Helium coming back from a cold head passes a tee and goes on to a storage tank. This pipe joins the two. Coordinates are in mm from the floor of the tee's socket, z up.

- Both sockets are plain bores, 12.8 mm wide and 10 mm deep. The joints must stay tight for 40,000 h.
- Tee: floor at (0, 0, 0), open toward +y.
- Tank: floor at (−133, 170.5, −62), open upward.
- A control box fills the space where x < −38.5 and y < 133.5.
- A capsule, 190 mm across, stands upright about (70, 221.5). It sways on rubber, so keep 10 mm away.
- Another upright pipe, 12.7 mm, stands at (15, 74.5).
- Flow: 5.4 g/s at 0.7 MPa gauge, 1.28 kg/m³. Pressure never exceeds 3.1 MPa.
- 1,200 a year.

The pipe has to pass between the control box's corner and the capsule. It runs along y for 25 mm, leans 20 mm aside on its way to a second corner at y = 143.5, just past the box, and then slants to a point above the tank's socket, where it turns down.

The lean is for the other upright pipe, which leads to the capsule and moves as that sways. A leg straight along y would pass it at only 15 − 12.7 = 2.3 mm, so the two could touch and rub through. A rubber sleeve in that gap would only take the wear in the copper's place. With a lean of 9.6° the two axes pass at 49.5 sin 9.6° + 15 cos 9.6° = 23.0 mm, which leaves 23.0 − 12.7 = 10.3 mm, as much as the capsule itself needs.

The slant is needed. With the second corner at y = 170.5, its bend would come to 110 mm from the capsule's axis, where capsule, pipe and the 10 mm between them need 111. With the slant, 22 mm remains to the capsule and over 7 mm to the box.

I use soft copper tube, 12.7 × 1 mm, which bends easily and brazes well. All three bends, of 9.6°, 67° and 90°, have a 25 mm radius, so one former makes them. Each end keeps more than the 10 mm of straight tube that its socket takes.

At 3.1 MPa the wall sees 3.1 × 10.7/2 = 17 MPa. The gas runs at 0.0054/(1.28 × 90e-6) = 47 m/s, a dynamic pressure of only 1.4 kPa.

CAD program (OpenSCAD, mm):

```openscad
// Return pipe.

$fn = 96;
eps = 0.01;

// 1/2 in
main_d = 12.7;
main_wall = 1;
main_bend = 25;
main_deep = 10;

skirt_z = 56.5;
sheet = 1.5;
recess_sill = 323.5;
recess_depth = 24;
sill_z = skirt_z + recess_sill;
base_t = 3;
base_under = 79;
deck = base_under + base_t;
rail_y = recess_depth + sheet;
return_at = [35, 105];
box_deep = 214.5;
box_end_y = rail_y + box_deep;
tank_at = [-140, 277];
port_pitch = 42;
port_h = 351;
nipple_l = 35;
tee_l = 36;

// How far the pipe leans aside, to clear the upright pipe by 10
lean = 20;

big_seat_z = 16;
big_poppet = 20;
big_lift = 9;
big_plug = 6;
big_screwed = 8;
big_tail = 13;

port_z = deck + port_h;
in_port_z = port_z - main_deep;
gas_z = sill_z + return_at[1];

// The back face of a coupling's body, from its shoulder.
body_back = big_seat_z - big_poppet - big_lift - big_plug - big_screwed;

// From a coupling's shoulder back to the end of its tube.
tube_stop = big_tail - main_deep - body_back;

tee_y = rail_y + tube_stop + nipple_l - main_deep + tee_l / 2;
side_port_x = tank_at[0] + port_pitch;
return_pipe = [
    [return_at[0], tee_y + tee_l / 2 - main_deep, gas_z],
    [return_at[0], tee_y + tee_l / 2 + 15, gas_z],
    [return_at[0] - lean, box_end_y + 10, gas_z],
    [side_port_x, tank_at[1], gas_z],
    [side_port_x, tank_at[1], in_port_z]
];

// The legs between the corners: along y, leaning past the upright pipe, level across to the port, then down
legs = [for (i = [0 : 3]) return_pipe[i + 1] - return_pipe[i]];
lengths = [for (leg = legs) norm(leg)];
turns = [for (i = [0 : 1]) acos(legs[i] * legs[i + 1] / (lengths[i] * lengths[i + 1]))];
drop = 90;

function setback(angle) = main_bend * tan(angle / 2);

// A straight rod along y
module straight(r, first, last) {
    translate([0, first, 0])
        rotate([-90, 0, 0])
            cylinder(r = r, h = last - first);
}

// A bend from +y towards -x, with its corner at the origin
module bend(r, angle) {
    translate([-main_bend, -setback(angle), 0])
        rotate_extrude(angle = angle, $fn = 192)
            translate([main_bend, 0])
                circle(r = r, $fn = 96);
}

// A solid rod along the whole path, longer by over at both ends
module run(r, over = 0) {
    straight(r, -over, lengths[0] - setback(turns[0]) + eps);
    translate([0, lengths[0], 0]) {
        bend(r, turns[0]);
        rotate([0, 0, turns[0]]) {
            straight(r, setback(turns[0]) - eps, lengths[1] - setback(turns[1]) + eps);
            translate([0, lengths[1], 0]) {
                bend(r, turns[1]);
                rotate([0, 0, turns[1]]) {
                    straight(r, setback(turns[1]) - eps, lengths[2] - setback(drop) + eps);
                    translate([0, lengths[2], 0])
                        rotate([0, -90, 0]) {
                            bend(r, drop);
                            rotate([0, 0, drop])
                                straight(r, setback(drop) - eps, lengths[3] + over);
                        }
                }
            }
        }
    }
}

difference() {
    run(main_d / 2);
    run(main_d / 2 - main_wall, over = 1);
}
```
